Please design the working end of a punch that a disposal robot carries and uses with its gripper. It presses or knocks against locks, panels and cases.

It fits on a round handle of anodised aluminium 6061-T6, 32 mm in diameter, whose flat end face is 30 mm across and has a central M8 thread 14 mm deep. Police staff change heads by hand, and nothing may stick out beyond the handle's diameter where the two meet.

The hardest thrust is the robot's full track pull, 1,330 N along the axis. The tool rides outside in rain and is hosed down with the vehicle. We need 60 a year.

Thrust, weather and a screwed joint are the whole task, so this is a plain turned piece in 303 stainless steel. It needs no coating that a blow could chip, and it machines easily. In the wet, a stainless stud can corrode the handle's aluminium thread until the two seize, so the stud is coated with anti-seize grease each time a head is fitted.

The M8 stud is 10 mm long, short enough not to bottom in the 14 mm thread. A relief 6 mm across and 2 mm long behind it lets the shoulder seat flat. That shoulder is 30 mm across, just inside the handle's 32 mm, so the thrust passes through the faces and not through the thread.

From the handle outward come a body of 30 × 26 mm, a neck of 20 × 5 mm and a nose of 22 × 24 mm. The neck is the smallest section in front of the shoulder: 1,330 N on 314 mm² is about 4 MPa. The ends have 0.8 mm chamfers. The piece weighs about 0.24 kg.

The part in CadQuery (millimetres):

```python
"""Punch head."""

import cadquery as cq


def make_tool_head(*steps, start=-12, edge=0.8):
    """A turned piece from (diameter, length) steps along z. Its ends are chamfered."""
    head = cq.Workplane("XY")
    z = start
    for diameter, length in [(8, 10), (6, 2), *steps]:
        head = head.union(
            cq.Workplane("XY", origin=(0, 0, z)).circle(diameter / 2).extrude(length)
        )
        z += length
    return head.faces("<Z or >Z").edges().chamfer(edge)


result = make_tool_head((30, 26), (20, 5), (22, 24))
```
